- Job: cover the front air intake in a drone's canopy, and keep fingers, leaves and embers over 6 mm out.
- Seat: a recess 1 mm deep in a flat facet that slopes 43° from level. It is 240.6 mm wide at its lower edge, 228.6 mm at its upper edge and 48.6 mm high.
- The opening behind it is 234 mm wide below, 222 mm above and 54 mm high, so it runs about 3 mm past the recess above and below. Only the ledges at the two ends, about 3 mm wide, can carry the mesh.
- Nothing may stand above the facet.
- Air: 24 litres a second inward, at no more than 7 m/s through the holes.
- Rain and soot.
- Quantity: 60 a year.

At 7 m/s, 24 litres a second need 34 cm² of open area, in holes under 6 mm. I cut 224 holes of 5 mm, which is 44 cm² and 5.5 m/s. They sit in staggered rows at 7 mm pitch, so 2 mm of metal stays between neighbours.

The sheet is 0.76 mm aluminium 5052, which stands up to weather and cuts cleanly on the laser without a punch. In the 1 mm recess that leaves about 0.2 mm for adhesive, and the face ends flush. The outline is 0.3 mm smaller than the recess all round.

The rows stop short of the edge. On all four sides they leave a plain rim of about 3 mm for a ledge, so no hole is wasted over it and the bond is unbroken. An opening 54 mm high has ledges only at the two ends. The long edges then lie free, and the slits beside them are 3 mm wide while nothing presses on the mesh.

Held only at its ends, the mesh doesn't keep fingers out. Between the ledges it spans 228 mm. In bending alone, with both ends held fast, a 10 N push in the middle moves a solid strip of this sheet 10 × 228³ / (192 × 70,000 × 1.76) = 5 mm. The holes take about half the stiffness, which makes it about 10 mm, and the slit then gapes well past 6 mm; only the pull on two 3 mm strips of adhesive resists that. So I have asked the canopy's designer for an opening 42 mm high instead of 54, as wide as now and centred on the recess. A 3 mm ledge then carries the long edges as well, they are bonded too, and the slits are gone. The mesh spans 42 mm instead of 228, and the same push moves a strip as wide only 10 × (42 / 228)³ = 0.06 mm. All 224 holes stay clear.

The model, in FreeCAD:

```python
"""Front mesh."""

import math
import FreeCAD as App
import Part
from FreeCAD import Vector

MESH_T = 0.76
FRONT_MESH = [(120, -23, 2), (114, 25, 2)]
MESH_HOLE = 5
MESH_PITCH = 7
MESH_RIM = 4


def both_sides(half):
    """An outline that is symmetric about x = 0, from its right half."""
    return half + [(-p[0], *p[1:]) for p in reversed(half)]


half = FRONT_MESH

(low_x, low, corner_r), (high_x, high, _) = half
edge, rise = MESH_RIM + MESH_HOLE / 2 - 1, MESH_PITCH * math.sin(math.radians(60))
rows = int((high - low - 2 * edge) / rise) + 1
spots = [((i + j % 2 / 2) * MESH_PITCH, (low + high) / 2 + (j - (rows - 1) / 2) * rise) for j in range(rows) for i in range(-20, 20)]

points = [Vector(x, y, 0) for x, y, _ in both_sides(half)]
piece = Part.Face(Part.makePolygon(points + points[:1])).extrude(Vector(0, 0, MESH_T))
piece = piece.makeFillet(corner_r, [e for e in piece.Edges if e.BoundBox.ZLength > MESH_T / 2])

holes = [
    Part.makeCylinder(MESH_HOLE / 2, MESH_T + 2, Vector(x, y, -1))
    for x, y in spots
    if abs(x) < low_x + (high_x - low_x) * (y - low) / (high - low) - edge
]

result = piece.cut(holes)
Part.show(result)
```
